- Closes the front of an air cylinder, guides its rod and carries the seals.
- Datum: outer face, depths measured inward.
- Body: 13 mm seat down to a step at 1.5. Behind it the hole tapers from 12.6 mm to a 12 mm bore at 2.0.
- A retaining ring bears on the outer face.
- Rod: 5.96 mm, sliding at up to 500 mm/s.
- Rod seal: nitrile U-cup, 2.1 mm high, for a 9 mm housing, lips toward the air.
- Seal to the bore: O-ring 10 x 1.
- A 1.2 mm air hole in the bore wall, centred at 5.0, must stay open.
- The piston's 8 mm boss stops against the inner face at 6.0, with 113 N and blows of 0.022 J.
- Greased once, for life. 100,000 a year.

The collar has to be bearing, seal carrier and end stop in 6 mm. I turn it from 6061-T6, with spigot, rod bore and both grooves in one chucking so that they run true, and anodise it for wear.

The flange is 12.95 x 1.5 mm and rests on the body's step. The 11.95 mm spigot centres the collar. A groove 10.4 mm across leaves 0.8 mm for the 1 mm cord, a squeeze of 20%.

The rod seal's room is 9 mm across and 2.4 mm long, closed at both ends, so the seal is folded in. The wall between the two grooves is 0.7 mm.

The rod bore is 6.0 mm, which gives 0.04 mm of play. It bears on two short lands, one either side of the seal, so it suits a guided load only.

Behind 4.4 mm the nose drops to 10.4 mm. That leaves a 0.8 mm gap all round for the air hole.

The part in FreeCAD (millimetres):

```python
"""Collar."""

import FreeCAD as App
import Part
from FreeCAD import Vector

BORE = 12
ROD_D = 6
EDGE = 0.3  # lead-in of bores and spigots
SMALL_EDGE = 0.15  # chamfer at the rod bore's outer end
SEAT_D = 13
SEAT_PLAY = 0.05
COLLAR_LENGTH, COLLAR_FLANGE, COLLAR_SPIGOT = 6, 1.5, 4.4
COLLAR_GROOVE_D, COLLAR_GROOVE_AT, COLLAR_GROOVE = 10.4, 2.5, 1.3  # for an O-ring 10 x 1
GLAND_D, GLAND_AT, GLAND = 9, 1.6, 2.4  # room of the rod seal


def half_section(*points):
    """The section of a round piece about Z, from (diameter, z) points."""
    corners = [Vector(d / 2, 0, z) for d, z in points]
    return Part.Face(Part.makePolygon(corners + corners[:1]))


def band(inner, outer, z, width):
    """The section of a groove or a plain ring, from z upward, or downward if the width is negative."""
    return half_section((inner, z), (outer, z), (outer, z + width), (inner, z + width))


def revolve(section):
    """The round piece of a section, turned fully about Z."""
    return section.revolve(Vector(0, 0, 0), Vector(0, 0, 1), 360)


flange, spigot = SEAT_D - SEAT_PLAY, BORE - SEAT_PLAY
collar = revolve(half_section(
    (ROD_D + 2 * SMALL_EDGE, 0), (flange, 0), (flange, -COLLAR_FLANGE), (spigot, -COLLAR_FLANGE),
    (spigot, EDGE - COLLAR_SPIGOT), (spigot - 2 * EDGE, -COLLAR_SPIGOT), (COLLAR_GROOVE_D, -COLLAR_SPIGOT),
    (COLLAR_GROOVE_D, -COLLAR_LENGTH), (ROD_D + 2 * EDGE, -COLLAR_LENGTH), (ROD_D, EDGE - COLLAR_LENGTH),
    (ROD_D, -SMALL_EDGE)))
collar = collar.cut(revolve(band(COLLAR_GROOVE_D, SEAT_D, -COLLAR_GROOVE_AT, -COLLAR_GROOVE)))
collar = collar.cut(revolve(band(0, GLAND_D, -GLAND_AT, -GLAND)))

result = collar.removeSplitter()
Part.show(result)
```
